Each rear post of a driverless truck gets an emergency stop. The button must be wired on the bench and then put into the closed post from outside. Design the plate that carries it.

The post's rear face is 66 mm wide. It has an opening 38 mm wide and 54 high, and M4 threads 40 mm above and below the opening's centre. The button is a standard 22 mm operator with a 40 mm red head, clamped by a ring nut from behind; its contacts pass through the opening. The stop must show against yellow from a distance. A hand may strike it with 200 N. 200 a year.

One piece can be both bracket and yellow ground. The plate is 58 x 96 mm, so 9 mm of yellow shows on each side of the red head and more above and below, and it stays within the 66 mm post.

It overlaps the opening by 10 mm at the sides and 21 at top and bottom. A blow therefore goes into the post's face and not into the two screws. Across the 38 mm opening, 200 N bends the 2 mm sheet to about 90 MPa, even if only the 32 mm above and below the button's hole carry it.

The material is DC01, laser-cut, then tumbled so that the R8 corners and edges are safe to touch, and painted. The middle hole is 22.3 mm for the operator. The two 4.5 mm holes give the M4 screws a little play. Two screws free the whole wired stop.

The model, in CadQuery:

```python
"""Stop plate. Carries a wired stop button into the upright, and is its yellow ground."""

import cadquery as cq

CLEAR = {3: 3.4, 4: 4.5, 5: 5.5, 6: 6.6, 8: 9, 10: 11, 12: 13.5, 16: 17.5}  # ISO 273 clearance holes
PANEL_HOLE = 22.3
STOP_PLATE_T = 2
STOP_PLATE_SCREWS = [(0, -40), (0, 40)]


plate = (
    cq.Workplane("XY")
    .box(58, 96, STOP_PLATE_T, centered=(True, True, False))
    .edges("|Z")
    .fillet(8)
)
plate = plate.cut(cq.Workplane("XY").circle(PANEL_HOLE / 2).extrude(STOP_PLATE_T))
plate = plate.cut(
    cq.Workplane("XY").pushPoints(STOP_PLATE_SCREWS).circle(CLEAR[4] / 2).extrude(STOP_PLATE_T)
)

result = plate
```
